We need a plate for the end of a gripper module, to tie its two beams together and carry the valve block.

Datum is the middle of the module's end. The beams are 45 mm wide and 90 mm high, centred 142.5 mm to the left and right. Each has two M12 threads in its end, 22.5 mm above and below the middle, 30 mm deep.

The valve block goes on the outside, in the middle. It is 130 × 84 mm, weighs 0.75 kg and has a foot 12 mm thick with four 6.6 mm holes at 116 × 60 mm. Four hose fittings and a plug sit on its back, on a circle of 34 mm, and their lines run inward between the beams. The module is swung at 2 g and gets bumped. It should not stand out past the beams. 600 a year.

Everything here lies in one plane, so a flat laser-cut plate in 6061-T6 will do, tapped and left bare.

It is 330 × 90 mm, which covers both beam ends and stops flush with them. The corners are rounded by 3 mm. Four 13.5 mm holes take the M12 screws into the beams; two in each beam end keep the frame from racking.

The valve block decides the thickness. Its four M6 screws go straight into threads in the plate, because nuts between the beams would be out of reach. At 8 mm they get eight turns, and a 20 mm screw through the 12 mm foot ends flush. The weight itself is nothing: 0.75 kg at 2 g is 15 N.

A 60 mm hole in the middle lets all five lines pass. Their circle of 34 mm leaves 13 mm from each line's centre to the edge, enough for the fittings.

The model, in FreeCAD:

```python
"""End plate."""

import FreeCAD as App
import Part
from FreeCAD import Vector

CENTRE = [(0, 0)]
CLEAR = {2.5: 2.7, 3: 3.2, 4: 4.5, 5: 5.5, 6: 6.6, 8: 9, 10: 11, 12: 13.5, 16: 17.5, 24: 26}
BEAM_WIDE = 45
BEAM_HIGH = 90
BEAM_AT = 142.5
MODULE_WIDE = 2 * BEAM_AT + BEAM_WIDE
END_PLATE_THICK = 8


def corners(long, wide):
    return [(i * long / 2, j * wide / 2) for i, j in ((-1, -1), (1, -1), (1, 1), (-1, 1))]


VALVE_SCREWS = corners(116, 60)
END_PLATE_TAPS = [(VALVE_SCREWS, 6)]
long = MODULE_WIDE
wide = BEAM_HIGH
thick = END_PLATE_THICK
holes = [(corners(2 * BEAM_AT, BEAM_WIDE), CLEAR[12]), (CENTRE, 60), *END_PLATE_TAPS]
r = 3

plate = Part.makeBox(long, wide, thick, Vector(-long / 2, -wide / 2, 0))
plate = plate.makeFillet(r, [e for e in plate.Edges if e.BoundBox.ZLength > thick / 2])

cutters = [Part.makeCylinder(d / 2, thick + 2, Vector(x, y, -1)) for spots, d in holes for x, y in spots]

result = plate.cut(cutters)
Part.show(result)
```
